Behind a robot's pelvis, a bent support leg 60 mm wide stands off a flat milled face. The gap is 4 mm nominal, but bending makes it anything from 3.5 to 4.5. Design what fills it, so that tightening the screws doesn't spring the support.

Datum: the middle of the face's lower edge. Eight M4 screws cross the gap at x = ±16 and ±24, at heights 6 and 26 mm. The face belongs to a lower housing that ends at 32 mm; the housing above it may stand slightly in or out, so keep off that.

The gap is measured with gauge blocks at assembly, with the other leg already tight. The joint carries about 1 kN sideways at peak through the clamped faces. Dry indoor use. One per robot, 50 a year.

A single thickness would leave up to 0.5 mm for the screws to pull in. I make the spacer in eleven grades, 3.5 to 4.5 mm in steps of 0.1, and the fitter takes the nearest to the measured gap. At most 0.05 mm is then left.

It is a plain plate, 60 × 32 mm: as wide as the leg, and ending where the lower housing ends. The outline and the eight 4.5 mm holes are laser-cut in 6061-T6 sheet, then the plate is faced to its grade. Sheet alone isn't sold in such steps, and a stack of thin shims would be easy to lose or miscount in a lab's repair. The corners are rounded 2 mm. The clamped area is large for the load, so aluminium is enough and no coating is needed.

The model, in CadQuery:

```python
"""Bridge spacer. Its grade fills the gap that the bent rear leg leaves, so that the screws don't spring the support.
It is drawn lying flat: the origin is the brief's datum, y runs up the milled face, and z from that face to the leg"""

import cadquery as cq

CLEAR = {3: 3.4, 4: 4.5, 5: 5.5, 8: 9}
PELVIS_SPLIT = 32
BRIDGE_W = 60
BRIDGE_REAR_END = 0
BRIDGE_REAR_SCREWS = [(x, z) for z in (6, 26) for x in (-24, -16, 16, 24)]  # across and up; the robot's cables pass between the heads, on the leg's outer side
BRIDGE_GAP = 4

thickness = BRIDGE_GAP

spacer = (
    cq.Workplane("XY")
    .center(0, (BRIDGE_REAR_END + PELVIS_SPLIT) / 2)
    .rect(BRIDGE_W, PELVIS_SPLIT - BRIDGE_REAR_END)
    .extrude(thickness)
    .edges("|Z")
    .fillet(2)
)
holes = cq.Workplane("XY").pushPoints(BRIDGE_REAR_SCREWS).circle(CLEAR[4] / 2).extrude(thickness)

result = spacer.cut(holes)
```
